A robot vacuum cleaner sweeps dirt inward with a brush on each side, at 160 rpm. This part is the last gear of the brush's drive and turns the brush. Datum: the upper face of its oiled bronze bush, heights upward.

- Bush: bore 6 mm, from 0 to −6 mm. The case below it has a 6.8 mm hole down to −7 mm.
- Driving pinion: 12 teeth, module 0.5, 20°, shift +0.3, 14.5 mm away, from 0.6 to 4.3 mm. Ratio 46:12.
- A fixed 2 mm pin comes down on the axis to −0.8 mm; its boss ends at 3.75 mm.
- The brush has a 4.2 mm square socket from −8.5 to −12 mm. A 2.2 mm thread-forming screw from below reaches 8 mm past the socket's floor.
- A felt washer, 13 mm across with a 6 mm hole and 1.5 mm thick, lies round the shaft between case and brush, from −7 to −8.5 mm, against hair and dust.
- Torque 0.06 N m rated, 0.2 N m when the brush jams.
- Hair and dust below; 200,000 a year.

Gear, journal and brush drive in one moulding save a shaft and a press fit. Acetal runs well on oiled bronze and takes a thread-forming screw.

The wheel has 46 teeth and is 3 mm wide. When the brush jams, each tooth sees 200/11.5 = 17 N.

A 7.6 mm collar runs on the bush's face. The journal starts at 5.95 mm and has 0.6° of draft, so its play grows from 0.05 to about 0.18 mm at the bush's lower end. The fixed pin, in a 2.12 mm bore, steadies the top.

The shaft ends in a 4.1 mm square, 3.5 mm long. Jamming twists it with about 200/(0.208 × 4.1³) = 14 MPa.

The screw's hole starts in the end of the square and meets the pin's bore, so two core pins form the whole length. The screw ends 3.2 mm short of the steel pin.

CAD program (build123d, mm):

```python
"""Side output gear. Its journal runs in the bush, and its square drives the brush.

Drawn upside down: z = 0 is the wheel's upper face and z runs downward. The bush's upper face lies at z = 3.6,
0.1 below the collar as drawn, so a height in the brief is 3.6 - z.
"""

import functools
import math
from build123d import *

DRAFT = 0.6  # degrees, on moulded walls
LEAN = math.tan(math.radians(DRAFT))
PILOT = 2.3
SMALL_PILOT = 1.75
SMALL, LARGE, SHIFT = 12, 46, 0.3  # teeth of every stage, and the pinion's profile shift
FINE = 0.5
LEAD_IN = 0.3
BRUSH_SQUARE = 4.1
ADD = Mode.ADD
CUT = Mode.SUBTRACT
ASIDE = Mode.PRIVATE


def polar(r, angle, at=(0, 0)):
    return at[0] + r * math.cos(math.radians(angle)), at[1] + r * math.sin(math.radians(angle))


def rects(spots, w, h, r=0):
    with BuildSketch() as outline:
        with Locations(*spots):
            RectangleRounded(w, h, r) if r else Rectangle(w, h)
    return outline.sketch


def shape(points):
    """A closed outline; a third number rounds that corner."""
    with BuildSketch() as outline:
        with BuildLine():
            Polyline(*[p[:2] for p in points], close=True)
        make_face()
        for x, y, *r in points:
            if r:
                fillet(outline.vertices().sort_by_distance((x, y, 0))[0], r[0])
    return outline.sketch


def pad(outline, z0, z1, mode=ADD, draft=DRAFT, on=Plane.XY):
    """Extrudes an outline that is true at z0 and leans in toward z1."""
    way = on.z_dir * math.copysign(1, z1 - z0)
    faces = [on.offset(z0) * face for face in outline.faces()]
    faces = [face if face.normal_at().dot(way) > 0 else -face for face in faces]
    return extrude(faces, abs(z1 - z0), dir=way, taper=draft, mode=mode)


def flat(outline, z0, z1, mode=ADD, on=Plane.XY):
    """The same without draft."""
    return pad(outline, z0, z1, mode, 0, on)


def pegs(spots, d, z0, z1, mode=ADD, draft=DRAFT, on=Plane.XY):
    """Round bosses or cores, d across at z0, that narrow toward z1."""
    high, way = abs(z1 - z0), on.z_dir * math.copysign(1, z1 - z0)
    tip = d / 2 - high * math.tan(math.radians(draft))
    feet = [Plane(on.from_local_coords((x, y, z0)), z_dir=way) for x, y in spots]
    return put([Solid.make_cone(d / 2, tip, high, foot) if draft else Solid.make_cylinder(d / 2, high, foot) for foot in feet], mode)


def rods(spots, d, z0, z1, mode=ADD, on=Plane.XY):
    return pegs(spots, d, z0, z1, mode, 0, on)


def put(solids, mode=ADD):
    if mode != ASIDE:
        add(solids, mode=mode)
    return Compound(list(solids))


def spun(profile, mode=ADD, at=(0, 0), start=0, arc=360):
    """Revolves a half section (r, z) about an upright axis."""
    section = Plane.XZ * (shape(profile) if isinstance(profile, list) else profile).face()
    return put([Pos(*at) * Rot(0, 0, start) * Solid.revolve(section, arc, Axis.Z)], mode)


def pilots(spots, z0, z1, d=PILOT):
    """Holes for thread-forming screws, with a lead-in at the mouth z0."""
    way = math.copysign(1, z1 - z0)
    lean = abs(z1 - z0) * LEAN / 2
    section = [(0, z0), (d / 2 + 0.3, z0), (d / 2 + lean, z0 + way * 0.4), (d / 2 - lean, z1), (0, z1)]
    put([spun(section, ASIDE, spot).solid() for spot in spots], CUT)


def bores(spots, d, z0, z1):
    """Round bores without draft, with a lead-in at the mouth z0."""
    section = [(0, z0), (d / 2 + LEAD_IN, z0), (d / 2, z0 + math.copysign(LEAD_IN, z1 - z0)), (d / 2, z1), (0, z1)]
    put([spun(section, ASIDE, spot).solid() for spot in spots], CUT)


@functools.cache
def teeth(module, count):
    """Involute outline, 20 degrees. A pinion has a tooth on x, a wheel a gap."""
    pinion, alpha = count == SMALL, math.radians(20)
    shift, thinner = (SHIFT, 0.03) if pinion else (-SHIFT, 0.13)
    pitch = module * count / 2
    base, root, tip = pitch * math.cos(alpha), pitch + module * (shift - 1.25), pitch + module * (shift + (0.9 if pinion else 1))

    def half(r):
        roll = math.acos(min(base / r, 1))
        thick = (math.pi / 2 + 2 * shift * math.tan(alpha) - thinner) / count
        return math.degrees(thick + math.tan(alpha) - alpha - math.tan(roll) + roll)

    low, step, edges = max(base, root), 360 / count, []
    flank = (low, (low + tip) / 2, tip)
    for k in range(count):
        middle = step * (k if pinion else k + 0.5)
        rise, fall = ([polar(r, middle + s * half(r)) for r in flank[::-s]] for s in (-1, 1))
        feet = polar(root, middle + half(low)), polar(root, middle + step - half(low))
        edges += [Edge.make_three_point_arc(*rise), Edge.make_line(rise[2], fall[0]), Edge.make_three_point_arc(*fall), Edge.make_line(*feet)]
        if root < base:
            edges += [Edge.make_line(fall[2], feet[0]), Edge.make_line(feet[1], polar(low, middle + step - half(low)))]
    return Face(Wire(edges))


O = [(0, 0)]


def wheel_blank(module, width, hub):
    """A large wheel on z = 0 with a sunk web."""
    rim = module * (LARGE / 2 - SHIFT - 1.25) - 1.6
    flat(teeth(module, LARGE), 0, width)
    sunk = (width - 1.8) / 2
    for face, way in ((0, 1), (width, -1)):
        spun([(hub, face), (rim, face), (rim - 0.2, face + way * sunk), (hub + 0.2, face + way * sunk)], CUT)


with BuildPart() as gear:
    wheel_blank(FINE, 3, 4)
    rods(O, 7.6, 3, 3.5)
    pegs(O, 5.95, 3.5, 12.1)
    pad(rects(O, BRUSH_SQUARE, BRUSH_SQUARE, 0.5), 12.1, 15.6)
    bores(O, 2.12, 0, 4.6)
    pilots(O, 15.6, 4.6, SMALL_PILOT)

result = gear.part
```
